An adult pulls a loaded classroom trolley by a hand-hold let into the top edge of each end panel.

Datum: the panel's top edge, at the middle of the notch; x outward, y along the edge, z up.
- Panel: 18 mm MDF. Notch: 224.8 mm long, 27.5 mm deep, bottom corners of 10 mm radius.
- Pilots for 3.5 x 30 wood screws in the notch floor at y 0 and ±64.
- Fingers come from above and outside, and need at least 15 mm of width and 20 mm of depth.
- Pull: 375 N outward.
- It may stand out 5 mm at most from either face of the panel, and not above its top.
- Indoor use, with paint and damp cloths.
- 4,000 a year.

Four thousand a year of a hollow shape with round edges is a job for injection moulding, and ABS is tough enough for knocks. The pocket is 196 mm long, 17 mm wide and 24 mm deep. Its outer wall is cut down to a sill 5 mm above the pocket floor, so fingers can enter from outside and hook behind it.

The pocket floor, 3.5 mm thick, rests on the notch and takes three countersunk screws. Two cheeks reach 7.5 mm further down and straddle the board. If the inner cheek took the whole pull at its lower edge, its root would see 375 x 7.5/(188 x 2.36²/6) = 16 MPa, against about 40 MPa for ABS. The cheeks stand 3 mm proud at the top.

The pocket opens upward and the space for the board downward, so the mould needs only a straight pull, with 0.6° of draft. Beyond the pocket's ends the part is hollow from below, which avoids thick lumps and clears the notch's round corners.

The part in FreeCAD (millimetres):

```python
"""Grip. A finger pocket, open upward and outward, between two cheeks that straddle the board."""

import FreeCAD as App
import Part
from FreeCAD import Vector
from math import radians, tan

BOARD = 18
FIX_D = 3.5
FIX_HOLE = 3.8
DRAFT = 0.6
GRIP_LENGTH, GRIP_HEIGHT, GRIP_R, GRIP_EDGE = 224, 35, 18, 1
POCKET_LENGTH, POCKET_DEPTH, POCKET_R, SILL = 196, 24, 10, 19
GRIP_WALL, CHEEK, GRIP_PLAY, GRIP_HOLES = 3.5, 3, 0.4, (-64, 0, 64)
NOTCH_DEPTH = POCKET_DEPTH + GRIP_WALL
GRIP_WIDTH = BOARD + 2 * CHEEK


def slope(degrees):
    return tan(radians(degrees))


def block(width, length, bottom, top, taper):
    """A drafted block, which narrows from bottom to top, either way up."""
    height = abs(top - bottom)
    inset = height * slope(taper)
    x, y = width / 2, length / 2
    # A wedge narrows along Y, so it is turned to stand along Z
    wedge = Part.makeWedge(-x, 0, -y, -y + inset, -x + inset, x, height, y, y - inset, x - inset)
    wedge.rotate(Vector(0, 0, 0), Vector(1, 0, 0), 90 if top > bottom else -90)
    wedge.translate(Vector(0, 0, bottom))
    return wedge


def trough(width, length, depth, radius):
    """A drafted block under z = 0, with round lower ends."""
    solid = block(width, length, 0, -depth, DRAFT)
    ends = [
        e for e in solid.Edges
        if abs(e.CenterOfMass.z + depth) < 1e-5 and abs(e.CenterOfMass.y) > 1
    ]
    return solid.makeFillet(radius, ends)


pocket = GRIP_WIDTH - 2 * GRIP_WALL
saddle = block(BOARD + GRIP_PLAY / 2 + 2 * (GRIP_HEIGHT - GRIP_WALL) * slope(DRAFT), 2 * GRIP_LENGTH, -GRIP_HEIGHT, -GRIP_WALL, DRAFT)
grip = (
    trough(GRIP_WIDTH, GRIP_LENGTH, GRIP_HEIGHT, GRIP_R)
    .cut(trough(pocket, POCKET_LENGTH, POCKET_DEPTH, POCKET_R))
    .cut(trough(pocket, POCKET_LENGTH, SILL, POCKET_R).translated(Vector(pocket / 2, 0, 0)))
    .removeSplitter()
)
outside = max(grip.Faces, key=lambda f: f.CenterOfMass.x)
sill = [
    e for e in outside.Edges
    if abs(e.CenterOfMass.y) <= POCKET_LENGTH / 2 and e.CenterOfMass.z > -POCKET_DEPTH
]
rim = [e for e in grip.Edges if abs(e.CenterOfMass.z) < 1e-5]
grip = grip.makeFillet(GRIP_EDGE, sill + rim)
grip = grip.cut(saddle.cut(trough(2 * GRIP_WIDTH, POCKET_LENGTH + 2 * GRIP_WALL, NOTCH_DEPTH, POCKET_R + GRIP_WALL)))

down = Vector(0, 0, -1)
for y in GRIP_HOLES:
    top = Vector(0, y, -POCKET_DEPTH)
    grip = grip.cut(Part.makeCylinder(FIX_HOLE / 2, GRIP_WALL, top, down))
    grip = grip.cut(Part.makeCone(FIX_D, 0, FIX_D, top, down))

result = grip
Part.show(result)
```
